Each end of an underwater vehicle's pressure tube needs a seal bore for a removable end piece; that makes 200 a year. The tube is 152.4 mm outside and 142.4 mm in its as-drawn bore, with a 20° lead-in at its mouth and a 2 mm clocking dowel in its end face at a radius of 74.2 mm, level with the axis on the port side. Measured from its shoulder, the end piece's spigot is 135.8 mm across for 13.5 mm, then 133.8 mm. It carries two O-rings of 3.53 mm cord, in grooves 22 to 26.8 mm and 30 to 34.8 mm deep with floors 128.4 mm across, and four radial M4 threads 8 mm deep in, at 45° to the vertical. One spigot is 60.5 mm long; at that end a handle's foot is welded to the tube's outside, from 46 mm past the shoulder on, and the heat can distort the bore there. At the bow, a 133.4 mm frame that sags 1.6 mm must also slide in from the tube side. Sea water presses from outside with 3 MPa.

The ring takes the precision that the drawn tube lacks. I turn it from 6061 tube, with seal bore and flange in one chucking, and hard-anodise it against the sea. An 18 mm flange continues the hull's outside and seats on the tube's end, so pressure closes the joint. The other 42 mm go inside the tube with at least 0.5 mm of glue room all round, which absorbs the bore's scatter. An O-ring about halfway along them centres the ring and seals behind the glue.

The seal bore is 134 mm, which squeezes the end piece's cord by 21%. The first 15 mm are 136 mm wide, so the O-rings pass the screw holes untouched, and a 15° lead-in then closes them down. At the inner end the bore opens by 2 mm on the radius, which lifts the sagging frame. The M4 holes are countersunk to lie under the skin. Two 12 mm notches in the face let a blade start a stuck spigot.

The part in OpenSCAD (millimetres):

```openscad
// Joint ring. Its taper lifts the chassis, which sags 1.6 mm without the pack, into the bore.

$fn = 96;
HULL_FN = 360;
EPS = 0.01;

CLEARANCE = [[2.5, 2.9], [3, 3.4], [4, 4.5], [5, 5.5], [6, 6.6]];
SINK = 0.2;  // countersunk heads lie this far under a round skin
HULL_R = 76.2;
TUBE_WALL = 5;
TUBE_LEAD = [1, 20];  // step and angle of the polished lead-in at each mouth, which starts 0.4 clear of the ring's O-ring
RING_FLANGE = 18;  // bonded rings carry the seal bores, since no lathe here takes the tube
RING_LENGTH = 60;
RING_GLUE = 0.5;  // the glue line takes up the drawn bore's scatter; the nose is relieved under the weld
RING_NOSE = [46, 0.5];
RING_TAPER = [8, 2];
RING_GROOVE = [40, 3.6, 2];
RING_PIN = [2, 10];  // a dowel clocks each ring; a blade in the notches starts the spigot
RING_PIN_CLOCK = 90;
PRY_NOTCH = [12, 2];
PRY_CLOCKS = [90, 270];
SEAL_R = 67;
MOUTH_STEP = 1;  // the mouth is wider, so that the rings pass the screw holes
MOUTH_LENGTH = 15;
LEAD_IN = 3.7;
JOINT_SCREW_DEPTH = 8;
JOINT_CLOCKS = [45, 135, 225, 315];

TUBE_BORE_R = HULL_R - TUBE_WALL;
RING_PIN_R = (HULL_R + TUBE_BORE_R + TUBE_LEAD[0]) / 2;
RING_GLUE_R = TUBE_BORE_R - RING_GLUE;
RING_NOSE_R = RING_GLUE_R - RING_NOSE[1];

function reversed(points) = [for (i = [len(points) - 1 : -1 : 0]) points[i]];

function groove(top_r, floor_r, start, width) =
    [[top_r, start], [floor_r, start], [floor_r, start + width], [top_r, start + width]];

// A seal bore's outline, from its face at z = 0 inward, with the 15 degree lead-in.
function mouth(seal_r) =
    let (wide = seal_r + MOUTH_STEP)
    [[wide + 0.6, 0], [wide, 0.6], [wide, MOUTH_LENGTH], [seal_r, MOUTH_LENGTH + LEAD_IN]];

RING_OUTSIDE = concat(
    [[HULL_R - 0.3, 0], [HULL_R, 0.3], [HULL_R, RING_FLANGE], [RING_GLUE_R, RING_FLANGE]],
    groove(RING_GLUE_R, TUBE_BORE_R - RING_GROOVE[2], RING_GROOVE[0], RING_GROOVE[1]),
    [[RING_GLUE_R, RING_NOSE[0]], [RING_NOSE_R, RING_NOSE[0] + 1],
     [RING_NOSE_R, RING_LENGTH - 0.5], [RING_NOSE_R - 0.4, RING_LENGTH]]
);
RING_INSIDE = concat(
    mouth(SEAL_R),
    [[SEAL_R, RING_LENGTH - RING_TAPER[0]], [SEAL_R + RING_TAPER[1], RING_LENGTH]]
);

// A place at a clock angle, its Z along the hull's.
module axial(angle, r, z = 0) {
    rotate([0, 0, -angle]) translate([0, r, z]) children();
}

// A place on the hull at a clock angle: its Z points outward, its Y against the hull's z.
module radial(angle, r, z = 0) {
    axial(angle, r, z) rotate([-90, 0, 0]) children();
}

// Clearance hole and countersink for an ISO 10642 screw whose top lies at z = 0.
module countersunk(d, depth) {
    head = 1.12 * d;
    hole = lookup(d, CLEARANCE) / 2;
    rotate_extrude()
        polygon([[0, 1], [head + 1, 1], [hole, hole - head], [hole, -depth], [0, -depth]]);
}

// A drilled hole from z = 0 down, with the drill's point.
module pin_hole(d, depth) {
    rotate_extrude()
        polygon([[0, EPS], [d / 2, EPS], [d / 2, -depth], [0, -depth - 0.3 * d]]);
}

module ring() {
    difference() {
        rotate_extrude($fn = HULL_FN)
            polygon(concat(RING_OUTSIDE, reversed(RING_INSIDE)));

        for (angle = JOINT_CLOCKS)
            radial(angle, HULL_R - SINK, JOINT_SCREW_DEPTH)
                countersunk(4, 10);

        axial(RING_PIN_CLOCK, RING_PIN_R, RING_FLANGE)
            pin_hole(RING_PIN[0] + 0.1, RING_PIN[1] / 2);

        for (angle = PRY_CLOCKS)
            axial(angle, HULL_R)
                translate([-PRY_NOTCH[0] / 2, -10, -EPS])
                    cube([PRY_NOTCH[0], 20, PRY_NOTCH[1] + EPS]);
    }
}

ring();
```
